The middle section of a small spur gearbox joins two 25 mm end plates 15 mm apart and holds the output shaft's rear bush. Depths run back from its front end; x and y start on the shaft's axis.

The front plate enters with a 23.17 mm spigot, the rear plate with a 22.58 mm one, each 1.5 mm long. The bush is 4 mm outside and 3.5 mm long, with a 4.7 × 0.8 mm flange whose front lies at depth 5.6. It takes 86 N sideways and must line up with the front spigot.

Two 2 mm pins run through. On the one at (5.46, −2.95), a gear's 8.56 mm wheel begins at depth 9.15, and its 5.34 mm pinion reaches forward to 3.8. On the one at (5.98, 3.23), another 8.56 mm wheel ends at depth 6.1. Both wheels push endways against this part; their teeth, outside 6.76 mm, mustn't rub. Two M2 screws pass at y ±8.5. Greased; 6,000 a year.

A tube with a wall across its middle draws cleanly from two die halves, so it is cast in zinc.

The partition is 2.5 mm thick and starts 6.4 mm deep, right behind the bush's flange. A 5.7 mm window lets the pinion through with 0.18 mm to spare all round. Round the window, on the rear, stands a ring 6.7 mm across and 0.2 mm high; round the other pin, on the front, a 3.5 mm boss of the same height. Both lie inside the wheels' tooth roots, so they take the thrust and the teeth run free.

The bore is cast 22.7 mm wide at each mouth and narrows by 0.6 degrees for draft. The outermost wheel reaches 11.08 mm from the axis and keeps about 0.2 mm of room.

The front register is machined to 23.2 mm in one set-up with the bush's seat, pin hole and window. This leaves a 0.9 mm wall there, enough for a joint that the long screws hold in compression.

CAD program (CadQuery, mm):

```python
"""Gear housing: z runs along the shaft's axis, the front end lies at z = -4.5, and depth runs toward -z."""

import math
import cadquery as cq

EDGE, SMALL_EDGE = 0.3, 0.2  # lead-in chamfers
BOX_D = 25
FRONT_L = 4.5
HOUSING_L = 15
SCREW_SPAN = 17  # between the two M2 screws
CORE_DRAFT = 2
BORE_DRAFT = 0.6
OUTER_DRAFT = 0.5  # the outside narrows from the front end to the rear
FRONT_FLOOR, CAST_FILLET = 3.4, 0.3
CASE_BORE = 22.7
REGISTER_D = 23.2
REGISTER_L = 2
PARTITION_T = 2.5  # seats the tail bush
WINDOW_D, WINDOW_RING_D = 5.7, 6.7  # passes a gear's pinion, whose wheel runs against the ring
THRUST_D = 3.5
THRUST_H = 0.2
M2_CORED = 2.5
TAIL_BUSH_D = 4
MODULE = 0.4
PINION_TEETH, WHEEL_TEETH, OUTPUT_TEETH = 11, 20, 23
PIN_CLEAR = 2.1
WIDE_FACE = 2.3
OUTPUT_FACE = 4.2
WHEEL_GAP = 0.5
END_PLAY = 0.1
BACK_Z = -FRONT_L - HOUSING_L
BUSH_Z = -FRONT_FLOOR - END_PLAY
OUTPUT_Z = BUSH_Z - END_PLAY - OUTPUT_FACE
WIDE_Z = OUTPUT_Z - WHEEL_GAP - WIDE_FACE
PARTITION_Z = WIDE_Z - END_PLAY - THRUST_H
PARTITION_BACK_Z = PARTITION_Z - PARTITION_T
CENTRES = MODULE * (PINION_TEETH + WHEEL_TEETH) / 2
LAST_CENTRES = MODULE * (PINION_TEETH + OUTPUT_TEETH) / 2
PIN_ANGLE = math.degrees(math.acos(LAST_CENTRES / (2 * CENTRES))) / 2
REAM_STOCK = 0.2


def polar(r, degrees):
    return r * math.cos(math.radians(degrees)), r * math.sin(math.radians(degrees))


def slope(degrees):
    return math.tan(math.radians(degrees))


PIN_A, PIN_B = polar(CENTRES, -PIN_ANGLE), polar(LAST_CENTRES, PIN_ANGLE)
CASE_AT = [(0, -SCREW_SPAN / 2), (0, SCREW_SPAN / 2)]


def drafted(d, z0, z1, angle, at=((0, 0),)):
    """Round bosses or cored holes, d across at z0, that narrow by the draft angle toward z1."""
    high = abs(z1 - z0)
    cone = cq.Solid.makeCone(
        d / 2,
        d / 2 - high * slope(angle),
        high,
        pnt=cq.Vector(0, 0, z0),
        dir=cq.Vector(0, 0, 1 if z1 > z0 else -1),
    )
    return cq.Workplane("XY").pushPoints(list(at)).eachpoint(lambda loc: cone.moved(loc))


def lead_in(d, z, way, at=((0, 0),), size=EDGE):
    """The chamfer on the mouth at z of holes that run toward way (1 or -1)."""
    return drafted(d + 2 * size, z, z + way * (size + SMALL_EDGE), 45, at)


def housing_casting():
    return (
        drafted(BOX_D, -FRONT_L, BACK_Z, OUTER_DRAFT)
        .cut(drafted(CASE_BORE, BACK_Z, PARTITION_BACK_Z, BORE_DRAFT))
        .edges("<Z or >Z")
        .chamfer(SMALL_EDGE)
        .cut(drafted(CASE_BORE, -FRONT_L, PARTITION_Z, BORE_DRAFT))
        .edges(cq.selectors.BoxSelector((-1, -1, PARTITION_BACK_Z - 0.01), (1, 1, PARTITION_Z + 0.01)))
        .fillet(CAST_FILLET)
        .union(drafted(THRUST_D, PARTITION_Z, PARTITION_Z + THRUST_H, CORE_DRAFT, [PIN_B]))
        .union(drafted(WINDOW_RING_D, PARTITION_BACK_Z, PARTITION_BACK_Z - THRUST_H, CORE_DRAFT, [PIN_A]))
        .cut(drafted(M2_CORED, PARTITION_Z, PARTITION_BACK_Z, CORE_DRAFT, CASE_AT))
        .cut(drafted(TAIL_BUSH_D - REAM_STOCK, PARTITION_Z, PARTITION_BACK_Z, CORE_DRAFT))
    )


casting = housing_casting()
result = (
    casting.copyWorkplane(cq.Workplane("XY", origin=(0, 0, -FRONT_L)))
    .pushPoints([(0, 0)])
    .hole(REGISTER_D, REGISTER_L)
    .cut(lead_in(REGISTER_D, -FRONT_L, -1, size=SMALL_EDGE))
    .pushPoints([(0, 0)])
    .hole(TAIL_BUSH_D)
    .cut(lead_in(TAIL_BUSH_D, PARTITION_Z, -1, size=SMALL_EDGE))
    .pushPoints([PIN_A])
    .hole(WINDOW_D)
    .pushPoints([PIN_B])
    .hole(PIN_CLEAR)
    .cut(lead_in(PIN_CLEAR, PARTITION_Z + THRUST_H, -1, [PIN_B]))
)
```
